- Closes the end of a reel handle's knob and clamps a trim ring there; the owner removes it for oiling, with a coin or screwdriver.
- Datum: the ring's seat under the head. The recess is 12.2 mm across and 1 mm deep, with a 9.2 mm hole through the 0.8 mm floor.
- Below the floor, an M9 x 0.75 thread in anodised aluminium, from 0.8 to 6.2 mm down.
- A fixed screw head lies 5.8 mm down and must never be touched, as the knob turns round it.
- Load: hand tightening, and the push of slightly squeezed foam.
- Smooth under the palm, and the same bright colour as the ring.
- Salt spray; 30,000 a year.

It has to match an anodised ring, so it is 6061-T6 aluminium too, turned from bar and anodised red all over, which also coats the thread against salt.

The fixed screw head sets the length. The shank ends at 5 mm and leaves 0.8 mm of air. The first 1.5 mm under the head is relieved to 7.8 mm, so the head seats fully before the thread runs out. That leaves 3 mm of full thread, four turns at this fine pitch, plus a 0.5 mm lead-in chamfer. It is plenty for a cap tightened by hand.

The head is 12 mm across, with 0.1 mm all round in the recess. Its 1 mm rim comes flush with the ring, and a dome rises to 2.1 mm. A slot 2.2 mm wide and 1.3 mm deep takes a coin; it runs right across, so a mill cuts it in one pass.

The model, in OpenSCAD:

```openscad
// Cap screw. A domed head with a coin slot, on a short M9 x 0.75 thread; origin under the head.

$fn = 96;

CAP_THREAD = 9;
HEAD_D = 12;
HEAD_RIM = 1;
HEAD_H = 2.1;
SLOT_W = 2.2;
SLOT_DEPTH = 1.3;
CAP_SHANK = 5;
CAP_RELIEF_D = 7.8;
CAP_RELIEF_W = 1.5;
LEAD = 0.5;  // chamfer on the cap's thread

r = CAP_THREAD / 2;
dome_h = HEAD_H - HEAD_RIM;
dome_r = (pow(HEAD_D / 2, 2) + pow(dome_h, 2)) / (2 * dome_h);
dome_angle = asin(HEAD_D / 2 / dome_r);
dome_steps = 24;
eps = 0.01;

module screw() {
    rotate_extrude()
        polygon(concat(
            [for (i = [0 : dome_steps])
                let (a = dome_angle * i / dome_steps)
                [dome_r * sin(a), HEAD_H - dome_r * (1 - cos(a))]],
            [
                [HEAD_D / 2, 0],
                [CAP_RELIEF_D / 2, 0],
                [CAP_RELIEF_D / 2, -CAP_RELIEF_W],
                [r, -CAP_RELIEF_W],
                [r, LEAD - CAP_SHANK],
                [r - LEAD, -CAP_SHANK],
                [0, -CAP_SHANK]
            ]
        ));
}

module slot() {
    translate([-HEAD_D, -SLOT_W / 2, HEAD_H - SLOT_DEPTH])
        cube([2 * HEAD_D, SLOT_W, SLOT_DEPTH + eps]);
}

difference() {
    screw();
    slot();
}
```
